The upper half of a glass furnace is clad on the operator's side with painted sheets. Two horizontal rails, 370 apart in height, carry them. The rails and sheets rise by 500 with the furnace. Please design the rail.

Lengths count from the entry end of the furnace casing, sideways distances from the furnace's middle.

- Casing: outer face at 893, from 0 to 4,300.
- Sheets: back face at 913, from 930 before the casing to 65 beyond it. They weigh 8.2 kg a metre, shared by both rails, and are welded to them.
- Lifting screw: 30 in diameter, axis at 875, standing 45 before the casing. The rail passes it.
- Fixed post cover: ends 935 before the casing.

Sheets must hang straight where no casing backs them. The casing is warm, and the sheets should stay cooler. Two rails a line make 40 a year.

Nearly a metre of cladding has no furnace behind it, so the rail runs on past the casing as a cantilever of 925. That sets its height.

Casing and sheets are 20 apart, and the rail fills this exactly: hollow section 20 x 40 x 2, standing on edge. Its inner face is level with the casing, so it passes the lifting screw with 3 to spare.

With its share of the sheets and its own weight it bears 57 N a metre, or 52 N on the overhang. That bends it with 52 x 462 / 2,030 = 12 N/mm2, and the tip sags by about 0.6. Nobody will see that on the sheets' edge.

Hollow section also passes less heat to the sheets than a solid bar, as only two walls of 2 join the faces.

The rail starts 10 short of the post cover and ends flush with the casing, 5,225 in all. It is S235, sawn to length and welded to the casing; it needs no holes.

CAD program (FreeCAD, mm):

```python
"""Cladding rail.

x counts from the sheets' entry edge, 930 before the casing. The rail's own axis, 903 from the furnace's middle, lies on y = z = 0.
"""

import FreeCAD as App
import Part
from FreeCAD import Vector

FURNACE_X = 5710
SHELL_HALF = 2150
CLADDING_SEAMS_X = (2630, 3805, 4835, 5865, 6895, 7925)
CLADDING_RAIL = (20, 40, 2)


def rounded_bar(width, height, radius, x):
    """A solid bar along x, centred on the axis, with rounded long edges."""
    bar = Part.makeBox(x[1] - x[0], width, height, Vector(x[0], -width / 2, -height / 2))
    long_edges = [e for e in bar.Edges if abs(e.Curve.Direction.x) > 0.5]
    return bar.makeFillet(radius, long_edges)


def hollow_section(section, x):
    """A cold-formed hollow section along x."""
    width, height, wall = section
    outer = rounded_bar(width, height, 2 * wall, x)
    inner = rounded_bar(width - 2 * wall, height - 2 * wall, wall, x)
    return outer.cut(inner)


section = CLADDING_RAIL
x = (5, FURNACE_X + SHELL_HALF - CLADDING_SEAMS_X[0])

result = hollow_section(section, x)
Part.show(result)
```
